- **Job:** stands across the tail of a robot's welded chassis, holds up the mouth of the battery tray and is the catch for the battery door's two latches.
- **Datum:** the robot's centre line and the ground.
- **Frame:** side walls with inner faces 128 mm each side; floor top at 34 mm.
- **Tray:** 175 wide, underside at 62, top at 94.
- **Battery:** 170 wide, slides out to the rear above the tray floor.
- **Latches:** axes 92 each side, height 127. Each has a cam 16 wide that reaches 26 from its axis. Turned outward it must catch; turned down it must pass.
- **Cable:** a 4 mm lead runs aft, 55 to the right of the centre line and 11 above the floor.
- **Load:** all of an 8 kg battery as it slides out over the tray's mouth, and a 100 N tug on each shut latch.
- **Number:** 1,000 a year.

This is a flat frame round the battery's opening, so one laser-cut plate of 4 mm S235 does it, welded to floor, side walls and tray.

The lower notch is 175.6 wide and starts at 62, so it locates the tray with 0.3 mm each side. Above 97 the opening widens to 206. The posts left beside it begin 103 from the centre line. A cam turned outward reaches 118 and overlaps its post by 15 mm. Turned down it reaches only 100 across and stays above 101 in height, so it passes with 3 to spare.

A 100 N tug at 127 bends a post 25 wide over 30 mm: 3,000/(25 × 4²/6) = 45 MPa, even without its weld to the side wall. The posts end at 150, above the cams.

There are two openings 56 wide and 16 high at the floor, and the lead passes through one. The bar over them is still 12 deep, and the tray is welded to it. With the battery's whole 80 N over the middle of one opening, the bar alone sees (80 × 56/4)/(4 × 12²/6) = 12 MPa.

The part in build123d (millimetres):

```python
"""Cross rib. Carries the mouth of the battery tray, and is the catch of the door's latches.

Drawn flat: x runs across from the robot's centre line, y up from the ground, z through the plate.
"""

from build123d import *

SIDES = (1, -1)
GROUND = 30
LATCH_X = 92
FLOOR_T = 4
WEB_X = 128
FLOOR_Z = GROUND + FLOOR_T
TRAY_Z = 62
TRAY_T = 2
BATTERY_W = 170


def oblong(width, height, radius=0, at=(0, 0)):
    with BuildSketch() as sketch:
        with Locations(at):
            if 2 * radius >= height:
                SlotOverall(width, height)
            elif radius:
                RectangleRounded(width, height, radius)
            else:
                Rectangle(width, height)
    return sketch.sketch


TRAY_X = BATTERY_W / 2 + 0.5 + TRAY_T

with BuildPart() as rib:
    with BuildSketch():
        add(oblong(2 * WEB_X, 150 - FLOOR_Z, at=(0, (150 + FLOOR_Z) / 2)))
        add([oblong(2 * TRAY_X + 0.6, 200, 3, at=(0, TRAY_Z + 100)), oblong(2 * LATCH_X + 22, 200, 6, at=(0, 197))], mode=Mode.SUBTRACT)
        add([oblong(56, 32, 6, at=(s * 50, FLOOR_Z)) for s in SIDES], mode=Mode.SUBTRACT)
    extrude(amount=FLOOR_T)

result = rib.part
```
